Two fingers turn this plug to dose from a burette. Datum: the crossing of plug and flow axes; plus is toward the hand. 2,000 a year.

- Barrel: ground taper 1:10, 15.0 mm at −19 to 18.8 mm at +19, with opposed 3 mm ports at the datum.
- Washer: 3 mm thick, on the barrel's end at −19. Its hole is 8.5 mm with two flats 7.1 mm apart, and it must turn with the plug.
- O-ring: 8 × 3 mm, between washer and nut, pulling the plug in with 10 N.
- Nut: 8 × 1.5 mm round thread, from −24.6 to −35.6.
- Open to shut in a quarter turn, at up to 150 N mm; the user must see which it is.
- The plug sinks a little as it beds in.
- Must not take up iodine or silver nitrate, nor let light in.

Iodine soaks into PTFE, the usual greaseless choice, so the plug is amber glass and accepts a trace of grease. It is tooled from rod, ground, and lapped into its own barrel.

The taper runs from −15 to +21. Its narrow end stops 4 mm inside the barrel, so it can sink without reaching the washer, and its wide end stands 2 mm proud.

The 1.5 mm cross bore is diamond-drilled in line with the bar handle, so the handle points along the flow when open. The bar is 50 mm long, and 150 N mm needs only 3 N at each end.

The threaded tail ends at −35.1, just inside the nut. Two ground flats, 7 mm across, drive the washer, which keeps the turning plug from unwinding the nut. A 1 mm fillet eases the step between tail and taper, where a sharp corner would concentrate stress in the glass.

The part in build123d (millimetres):

```python
"""Key."""

from build123d import *

TAPER = 1 / 20  # 1:10 on the diameter
BARREL_HALF = 19
KEY_R = 8.45
KEY_BORE = 1.5
UP_ARM = Rot(0, 90, 0)
TAIL_D = 8
TAIL_FLAT = 3.5
TAIL_FILLET = 1
KEY_SMALL = -15
KEY_LARGE, BOSS_R, KEY_END, HANDLE_Z, HANDLE_HALF = 21, 7, 42.5, 36, 25
WASHER_T = 3
NUT_H = 11
RING_CORD = 3
RING_SQUEEZE = 0.4
RING_GAP = RING_CORD - RING_SQUEEZE
WASHER_Z = -BARREL_HALF - WASHER_T
NUT_Z = WASHER_Z - RING_GAP
TAIL_END, FLAT_END = NUT_Z - NUT_H + 0.5, KEY_SMALL - TAIL_FILLET
PLUG = [(KEY_R + z * TAPER, z) for z in (KEY_SMALL, KEY_LARGE)]
KEY = [(0, TAIL_END), (TAIL_D / 2, TAIL_END, 0.8), (TAIL_D / 2, KEY_SMALL, TAIL_FILLET), *PLUG, (8.5, 24, 3), (4.5, 27, 3), (BOSS_R, 33, 4), (BOSS_R, KEY_END, 5), (0, KEY_END)]
HANDLE_SIDE = [(4.6, 8, 20), (5.7, HANDLE_HALF, 4), (0, HANDLE_HALF)]
HANDLE = [(r, -z, *corner) for r, z, *corner in reversed(HANDLE_SIDE)] + HANDLE_SIDE
HANDLE_PLACE = Pos(0, 0, HANDLE_Z) * UP_ARM


def turned(rows):
    """An outline, closed to the axis and revolved about z."""
    rows = [(0, rows[0][1])] * (rows[0][0] > 0) + rows + [(0, rows[-1][1])] * (rows[-1][0] > 0)
    with BuildPart(mode=Mode.PRIVATE) as body:
        with BuildSketch(Plane.XZ) as half:
            Polygon(*(row[:2] for row in rows), align=None)
            for r, z, radius in (row for row in rows if len(row) == 3):
                fillet(half.vertices().sort_by_distance((r, z))[0], radius)
        revolve(axis=Axis.Z)
    return body.part


with BuildPart() as key:
    add([turned(KEY), HANDLE_PLACE * turned(HANDLE)])
    Cylinder(KEY_BORE / 2, 3 * KEY_R, rotation=(0, 90, 0), mode=Mode.SUBTRACT)  # in line with the handle
    with PolarLocations(TAIL_FLAT, 2), Locations((0, 0, FLAT_END)):  # flats that drive the washer
        Box(TAIL_D, TAIL_D, KEY_SMALL - TAIL_END, align=(Align.MIN, Align.CENTER, Align.MAX), mode=Mode.SUBTRACT)

result = key.part
```
